This is the long edge of a platform trolley's welded frame, 1,200 x 700 mm outside. Positions are from mid-length and from the outer face.

- The end rails close the frame at both ends and continue this rail's section round the corner.
- Bearers 19 mm high lie on the rail and carry a 12 mm board, whose top must be level with the rim.
- An upright steel socket, 31.7 mm in diameter, passes down through each corner at 580 mm, 20 mm in. It is welded to the frame.
- M10 castor bolts come up at 434.5 and 539.5 mm each way, 20 mm in. Their weld nuts, with 12.3 mm pilots, sit on the rail.
- Load: 1.1 N/mm between castor supports 838 mm apart, and up to 180 N m from the handle, bending the rail vertically at a socket.
- Indoor use, with knocks from door frames.
- 4,000 a year.

The rail has to carry bearers, guard the board's edge and take the handle's moment. An angle with its ledge inward does all three. In S355 steel, 35 x 35 x 4 mm closes the height exactly: 4 mm ledge, 19 mm bearer, 12 mm board.

Its section modulus is about 1,220 mm³. The deck load gives 1.1 x 838² / 8 = 97 N m, or 79 MPa. The handle's 180 N m gives about 147 MPa beside the socket, and 220 MPa where its hole leaves only the upright, still under the 355 MPa yield.

It is sawn from stock angle with 45° mitres, so the ledge and upright both run on round the corner. The 32 mm socket holes lie across the mitres and are cut after the frame is welded, which keeps them round and in place. Four 12.5 mm holes in the ledge locate the weld nuts by their pilots. The frame is powder coated after welding.

The model, in OpenSCAD:

```openscad
// Side rail.

$fn = 96;

LENGTH = 1200;
WIDTH = 700;
RAIL = 35;  // equal angle with its ledge inward
RAIL_T = 4;
WELD_NUT_HOLE = 12.5;
SOCKET_HOLE = 32;
SOCKET_IN = RAIL_T + SOCKET_HOLE / 2;
CASTOR_X = 487;
CASTOR_Y = 290;
BOLTS_X = 105;
BOLTS_Y = 80;
BOLT_XS = [CASTOR_X - BOLTS_X / 2, CASTOR_X + BOLTS_X / 2];
RAIL_HOLES = [for (side = [-1, 1], x = BOLT_XS) [side * x, WIDTH / 2 - CASTOR_Y - BOLTS_Y / 2]];
length = LENGTH;
bolt_holes = RAIL_HOLES;
eps = 0.01;

module angle() {
    rotate([90, 0, 90])
        linear_extrude(length, center = true)
            polygon([[0, 0], [RAIL, 0], [RAIL, RAIL_T], [RAIL_T, RAIL_T], [RAIL_T, RAIL], [0, RAIL]]);
}

module mitred() {
    linear_extrude(RAIL)
        polygon([[-length / 2, 0], [length / 2, 0], [length / 2 - RAIL, RAIL], [-length / 2 + RAIL, RAIL]]);
}

module sockets() {
    // a flat, not a corner, of each hole faces the upright leg
    for (side = [-1, 1])
        translate([side * (length / 2 - SOCKET_IN), SOCKET_IN, -eps])
            rotate(180 / $fn)
                cylinder(h = RAIL_T + 2 * eps, d = SOCKET_HOLE);
}

module bolts() {
    for (p = bolt_holes)
        translate([p[0], p[1], -eps])
            cylinder(h = RAIL + eps, d = WELD_NUT_HOLE);
}

difference() {
    intersection() {
        angle();
        mitred();
    }
    sockets();
    bolts();
}
```
